This part holds the gearmotor of a car carrier between the carrier's two long beams. Take the motor's axis as datum: it lies at the beams' mid-height, their inner faces are 350 mm to each side, and they are 160 mm high. The gearmotor weighs 11 kg and gives 75 N m. It has a 140 mm flange, an 80 mm spigot 3 mm high and four M8 threads on a 110 mm circle, at 45 degrees to the horizontal; M8 x 20 bolts are in stock. Drive shafts of 30 mm turn 285 mm to each side at the same height, and an 8 mm motor cable passes 130 mm to one side and 55 mm below. The gearmotor drives each shaft by an 08B chain on 19 teeth, 30 and 62 mm from its flange's face; one chain takes the whole torque while the other shaft's wheels cross a gap in the rails. It is used outdoors under a roof; 720 are needed a year.

The load is small: 75 N m over a span of 700 mm is 107 N at each end. The chain pulls harder: 75 N m on a pitch radius of 38.6 mm is 1.94 kN, and at 57 mm from the plate's middle it bends the plate with 111 N m, half to each side. Across the middle hole, where 59.6 x 10 mm of plate is left, that is 56 MPa, and S235 yields at 235 MPa. Location and screw length set the sizes.

I cut one S235 plate, 700 x 140 x 10, by laser, and weld it between the beams. Its height equals the motor's flange, so the whole flange is backed, and 10 mm of beam stays free above and below for the welds. With a 10 mm plate, an M8 x 20 bolt leaves 10 mm of thread in the gearmotor.

The middle hole is 80.4 mm. It centres the spigot, so the four 9 mm bolt holes needn't. Shaft holes of 40 mm leave 5 mm all round. The 14 mm hole for the cable sits at the cable's own line, so the cable runs straight; it leaves 8 mm of plate to the lower edge.

The model, in CadQuery:

```python
"""Motor plate."""

import cadquery as cq

SPINE = (80, 160, 5)
SPINE_Y = 390
AXLE_Y = 285
SPINE_IN = SPINE_Y - SPINE[0] / 2
MOTOR_PLATE = (2 * SPINE_IN, 140, 10)
MOTOR_CABLE = (130, -55)
SHAFT_D = 30
MOTOR_PILOT = 80
MOTOR_PCD = 110
CLEAR = {3: 3.2, 6: 6.6, 8: 9, 12: 13.5, 14: 16, 16: 17.5, 20: 22, 24: 26}


result = (
    cq.Workplane("YZ")
    .rect(*MOTOR_PLATE[:2])
    .pushPoints([(-AXLE_Y, 0), (AXLE_Y, 0)])
    .circle((SHAFT_D + 10) / 2)
    .pushPoints([(0, 0)])
    .circle((MOTOR_PILOT + 0.4) / 2)
    .polarArray(MOTOR_PCD / 2, 45, 360, 4)
    .circle(CLEAR[8] / 2)
    .pushPoints([MOTOR_CABLE])
    .circle(14 / 2)
    .extrude(MOTOR_PLATE[2] / 2, both=True)
)
```
